- What it does: closes the outer end of a robot arm's box section, so that rubble and slurry stay out.
- The box: square steel tube, 200 outside, 10 wall, outer corners of 20 radius, inner corners of 10. It is sawn square.
- Datum: the tube's axis, y toward the arm's upper side.
- Fork plates lie against the tube's left and right faces and run on past its end, so nothing may stand out beyond the tube's sides.
- Water does get into the box through openings at the other end. It must run out here when the arm points down, and the arm's underside is then the lowest side.
- No working load; vibration from a breaker.
- Quantity: 60 a year.

The plate is laid on the tube's end rather than let into it, so a plain saw cut is accurate enough. At 190 square it covers half of the 10 mm wall, and leaves a 5 mm ledge all round for a fillet weld. Its corners of 15 radius keep that ledge even round the tube's corners of 20. Nothing reaches the fork plates.

One 20 mm hole lets the water out. Its centre lies 75 mm below the axis, so its edge is 5 mm from the tube's inner wall. Little water stays behind, and the hole is large enough for slurry.

With no working load, 7.94 mm plate is ample and welds well to the 10 mm wall. S355, laser-cut, and painted with the arm.

CAD program (CadQuery, mm):

```python
"""Arm two end."""

import cadquery as cq

T8 = 7.94
WEEP = 20  # water and slurry leave the arms' boxes by these holes
BOX = 200
BOX_WALL = 10

low = BOX_WALL + 0.75 * WEEP - BOX / 2

end = (
    cq.Workplane("XY")
    .rect(BOX - 10, BOX - 10)
    .extrude(T8)
    .edges("|Z")
    .fillet(15)
    .cut(cq.Workplane("XY").center(0, low).circle(WEEP / 2).extrude(T8))  # it drains the box while the arm points down
)

result = end
```
